In each wheel of a machinery skate, two taper bearings on a fixed 35 mm axle are clamped through their inner rings with about 38 kN. This spacer sits between them and helps to set their play. The rings' small faces are 40.5 mm in diameter and 32.05 mm apart; the cages beside them need 4 mm of free length. At the outboard end, 6 mm is taken by another spacer with a 45 x 2 mm flange, and about 0.55 mm by loose shims, 35 x 45 mm, whose pack may grow to 1.4. The wheel's bore between the bearings is 56 mm. Before the axle goes in, nothing else holds spacer or shims in line. The parts lie in grease, and 1,200 are needed each year.

The clamped length left for this piece is 32.05 - 6 - 0.55 = 25.5 mm. I turn it from S355 tube with a 35.2 mm bore, which slides over the axle.

Its inboard nose is 40.5 in diameter, like the ring that it meets, and stands free for 6.75 mm, so the cage has its room. With the bore chamfered, the nose has 259 mm² of face: 38,000 / 259 = 147 N/mm², well below yield.

A 55 mm land, 12 long, keeps the spacer near the centre of the 56 mm bore until the axle arrives. At the other end a cup, 45.3 in diameter and 2.5 deep, holds shims and flange in line. Even with 1.4 mm of shims the flange still sits 1.1 mm deep in it. The cup's rim stops 4 mm short of the outboard bearing.

The model, in build123d:

```python
"""Middle spacer. Until the axle is in, its land keeps it on the axis of the core, and the cup at its outboard end holds the shims and the outer spacer."""

from build123d import *

UP = (Align.CENTER, Align.CENTER, Align.MIN)
LEAD_IN = 0.5
WHEEL_W = 90
SHIM_ROOM = 0.5
WHEEL_SHIM = (45, 35)
WHEEL_BEARING = (35, 62, 21, 17, 21, 40.5, 59)  # ISO 355 size 33007: bore, outside, width, widths of outer and inner ring, the inner ring's small face, the raceway's mouth
CORE_SEATS = (28, 30)
SPACER_BORE = 35.2
SPACER_LAND = 55
SPACER_LAND_L = 12
SHIM_CUP = 49
SHIM_PLAY = 0.3
SPACER_NOSE, SPACER_NOSE_L, SPACER_FLANGE_T = WHEEL_BEARING[5], 4, 2  # DIN 5418: the noses leave room for the cages
OUTER_SPACER_L, SHIM_CUP_DEPTH = SPACER_FLANGE_T + SPACER_NOSE_L, SHIM_ROOM + SPACER_FLANGE_T
MIDDLE_SPACER_L = WHEEL_W - sum(CORE_SEATS) - SHIM_ROOM - OUTER_SPACER_L


def rims(part, radius):
    """The round edges of that radius."""
    return part.edges().filter_by(GeomType.CIRCLE).filter_by(lambda e: abs(e.radius - radius) < 0.001)


with BuildPart() as spacer:
    Cylinder(SPACER_NOSE / 2, MIDDLE_SPACER_L)
    Cylinder(SPACER_LAND / 2, SPACER_LAND_L)
    Cylinder(SHIM_CUP / 2, MIDDLE_SPACER_L / 2 + SHIM_CUP_DEPTH, align=UP)
    with Locations((0, 0, MIDDLE_SPACER_L / 2 + SHIM_CUP_DEPTH)):
        CounterBoreHole(SPACER_BORE / 2, (WHEEL_SHIM[0] + SHIM_PLAY) / 2, SHIM_CUP_DEPTH)
    chamfer(rims(spacer, SPACER_BORE / 2), LEAD_IN)

result = spacer.part
```
